Filter cassettes in an air cleaner are pressed onto their sponge seals by three shafts, which a fitter turns with a spanner. Each shaft carries four of these parts.

- The shaft is a plain 16 mm bar.
- Clamped, the surface under the shaft lies 18 mm below its axis. Released, the seal lifts that surface by 2.7 mm, and another 3 mm must be free so that the cassette slides out.
- The shaft turns through 198 degrees and stops 5 degrees past its lowest point. The load must hold it there.
- The cassette's upright side is 20 mm from the shaft's axis, and the part must pass it all the way round.
- It presses with up to 1,500 N on aluminium or steel, and must not scratch a groove into either.
- Oil mist, a few turns a year.
- 720 a year.

A round disc with its bore off centre needs no profile to be cut, so this is a 20 mm length of 30 mm bright bar, sawn and drilled. I use free-cutting steel because the work is nearly all drilling.

The bore lies 3 mm off centre. The disc then reaches 15 + 3 = 18 mm below the axis when clamped and 12.1 when released. That frees the seal's 2.7 mm and leaves 3.2 more. At its widest it passes the cassette's side with 2 mm to spare. Past the lowest point the load turns it on against the stop.

The bore is 16.1 mm, and the thinnest wall beside it 3.95. A 5 mm pin through disc and shaft holds it. The pin's hole runs square to the offset, where the disc is 29.4 mm across, so a pin 24 long stays 2.7 below the surface at each end and can't scratch. Tumbling takes off the burrs before zinc plating.

The part in CadQuery (millimetres):

```python
"""Cam."""

import cadquery as cq

CAM_D = 30
CAM_L = 20
CAM_THROW = 3
CAM_SHAFT_D = 16
CAM_BORE = CAM_SHAFT_D + 0.1
PIN_D = 5

bore = cq.Workplane("XY").cylinder(2 * CAM_L, CAM_BORE / 2)
pin_hole = cq.Workplane("YZ").cylinder(2 * CAM_D, PIN_D / 2)

result = (
    cq.Workplane("XY", origin=(0, -CAM_THROW, 0))
    .cylinder(CAM_L, CAM_D / 2)
    .cut(bore)
    .cut(pin_hole)
)
```
